Two hundred a year are needed of the cross frame that stands 236 mm behind the nose of a small aircraft, glued inside a round body of 44.2 mm inner radius, and takes up to 66 N of wing lift. From the body's axis, it locates a 3 mm floor (underside 32 mm below, 8 mm tabs at ±18), a 3 mm tray (21 mm below, 10 mm tabs at ±19) and a 6 mm wing plate (25 mm above, 12 mm tabs at ±14), besides a strip on each side at axis height, 0.8 mm thick and lapping 12 mm up and down, with a web 1.2 mm thick and 4 mm deep. Cables pass through the middle, a power plug of 8 x 15.6 mm passes 28.5 mm to the left and 9 mm up, the camera's power and video leads pass opposite it on the right, and water must run past along the belly.

Everything here is a flat outline with slots, so I laser-cut it from 3 mm birch plywood, which is light, glues well and needs no tooling.

The disc has a radius of about 44 mm, which leaves a glue line inside the body. Tab slots have 0.15 mm of play on each side, so the boards set each other's places before the glue does. The wing's 66 N comes through two tabs: 33 / (12 x 3) = 0.9 MPa on the wood, very little.

That leaves room for openings. A 40 x 35 mm window and a 22 x 30 mm one below it run together for the cables. An 11 x 18 mm slot on each side passes the plug upright on the left and the camera's leads on the right, with 3 mm of wood left beside the main window. The rim is cut back 0.95 mm where the side strips lap, and notched 4.15 mm deep for their webs. A half-round notch of 2.5 mm radius at the bottom lets water by.

The part in build123d (millimetres):

```python
"""Front frame, drawn flat: the origin is on the body's axis, y is up, and z runs aft from the frame's front face."""

from functools import cache
from build123d import *

NOSE_R = 42.5
POD_ROWS = [(100, 44), (170, 45), (250, 45.5), (330, 45), (400, 44), (450, 42), (500, 38.5), (550, 34.5), (600, 31.5), (670, 28), (737, 25.5)]  # x, radius
WALL = 1.2
BOND = 0.2
PLAY = 0.15  # each side of a printed or laser-cut fit
LAP, LINER_T = 12, 0.8  # the longerons are the strips on each side: their lap up and down, and their thickness
LIMBER_D = 5
PLY, NUT_PLY = 3, 6
FRONT_FRAME_X = 236
LONGERON_W = 4
LONGERON_WEB = 1.2
FLOOR_Z = -32
FLOOR_TABS = (18, 8)
TRAY_Z = -21
TRAY_TABS = (19, 10)
NUT_PLATE_Z = 25
NUT_PLATE_TABS = (14, 12)
FRONT_WINDOWS = [(3.5, 40, 35, 5), (-23, 22, 30, 5)]
SIDE_WAY, SIDE_SLOT = (28.5, 9), (11, 18, 3)  # in the front frame: the controller's plug passes here
CONDUIT, CONDUIT_ENDS = (10, 9), (Vector(388, 0, -31), Vector(695, 0, -11.5))  # a tube for the motor's leads; it starts aft of this frame, and so cuts no hole in it


@cache
def pod_line(inset=0):
    rows = [Vector(x, r - inset) for x, r in [(NOSE_R, NOSE_R), *POD_ROWS]]
    return Edge.make_spline(rows, [Vector(1, 0.02), rows[-1] - rows[-2]])


def pod_radius(x, inset=0):
    line, low, high = pod_line(inset), 0, 1
    for _ in range(24):
        mid = (low + high) / 2
        low, high = (mid, high) if (line @ mid).X < x else (low, mid)
    return (line @ low).Y


def tab_places(tabs):
    return [-tabs[0], tabs[0]] if tabs[0] else [0]


def conduit_z(x):
    front, rear = CONDUIT_ENDS
    return front.Z + (rear.Z - front.Z) * (x - front.X) / (rear.X - front.X)


def frame_disc(x, boards, windows):
    """A cross frame's blank: notched for the longerons and for water, slotted for the boards' tabs."""
    r = min(pod_radius(v, WALL + BOND) for v in (x, x + PLY))
    with BuildSketch() as laps:
        Rectangle(3 * r, 2 * (LAP + PLAY))
        Circle(r - LINER_T - PLAY, mode=Mode.SUBTRACT)
    with BuildSketch() as disc:
        Circle(r)
        add(laps.sketch, mode=Mode.SUBTRACT)
        with Locations((-r, 0), (r, 0)):
            Rectangle(2 * (LONGERON_W + PLAY), LONGERON_WEB + 2 * PLAY, mode=Mode.SUBTRACT)
        with Locations((0, -r)):
            Circle(LIMBER_D / 2, mode=Mode.SUBTRACT)
        for z, thick, tabs in boards:
            with Locations(*[(y, z + thick / 2) for y in tab_places(tabs)]):
                Rectangle(tabs[1] + 2 * PLAY, thick + 2 * PLAY, mode=Mode.SUBTRACT)
        for z, *size in windows:
            with Locations((0, z)):
                RectangleRounded(*size, mode=Mode.SUBTRACT)
        if x > CONDUIT_ENDS[0].X:
            with Locations((0, conduit_z(x + PLY / 2))):
                Circle(CONDUIT[0] / 2 + BOND, mode=Mode.SUBTRACT)
    return disc.sketch


FLOOR = (FLOOR_Z, PLY, FLOOR_TABS)
TRAY = (TRAY_Z, PLY, TRAY_TABS)
NUT_PLATE = (NUT_PLATE_Z, NUT_PLY, NUT_PLATE_TABS)

with BuildPart() as frame:
    with BuildSketch():
        add(frame_disc(FRONT_FRAME_X, [FLOOR, TRAY, NUT_PLATE], FRONT_WINDOWS))
        with Locations(SIDE_WAY, (-SIDE_WAY[0], SIDE_WAY[1])):
            RectangleRounded(*SIDE_SLOT, mode=Mode.SUBTRACT)
    extrude(amount=PLY)

result = frame.part
```
